A sheet-steel cover shields the drive on the outside of each gantry truck. It is a tray 560 × 485 mm, 90 mm deep and 2 mm thick, and weighs about 7 kg. Four supports hold its face off the truck's side plate, which is 10 mm thick.

Taking the plate's outer face as datum, the inside of the tray's face lies 88 mm out. The supports stand 225 mm to each side of the tray's middle and 190 mm above and below it, where the tray has 6.6 mm holes. The cover comes off whenever the drive is adjusted, so the support must stay on the truck and take the screw again and again. We use 320 a year, in a dusty hall.

This is a spacer that stays behind when the cover goes. A length of 16 mm round bar, sawn to 88 mm, puts the tray's rim on the side plate and its face on the bar's end. S235 can be welded straight to the plate, so nothing can come loose when the cover screw is undone.

The free end is tapped M6, 13 mm deep, to suit the tray's 6.6 mm hole. The 16 mm diameter leaves 5 mm of wall round the thread and a flat end for the sheet to sit on. Strength isn't an issue: a quarter of 7 kg at 88 mm is 1.5 N m, or 4 MPa at the weld. There is no turning beyond drilling and tapping one end.

The model, in FreeCAD:

```python
"""Cover post."""

import FreeCAD as App
import Part
from FreeCAD import Vector

PITCH = {3: 0.5, 4: 0.7, 5: 0.8, 6: 1, 8: 1.25, 10: 1.5, 12: 1.75, 16: 2, 20: 2.5}
COVER_DEPTH = 90
COVER_T = 2
POST_D = 16


def tapped(face, depth, d):
    """Blind threads, drilled three pitches deeper."""
    core, drilled = (d - PITCH[d]) / 2, depth + 3 * PITCH[d]
    tip = 0.6 * core
    thread = Part.makeCylinder(d / 2, depth, Vector(0, 0, face - depth))
    drill = Part.makeCylinder(core, drilled, Vector(0, 0, face - drilled))
    point = Part.makeCone(0, core, tip, Vector(0, 0, face - drilled - tip))
    return thread.multiFuse([drill, point]).removeSplitter()


post = Part.makeCylinder(POST_D / 2, COVER_DEPTH - COVER_T)
result = post.cut(tapped(COVER_DEPTH - COVER_T, 13, 6)).removeSplitter()
Part.show(result)
```
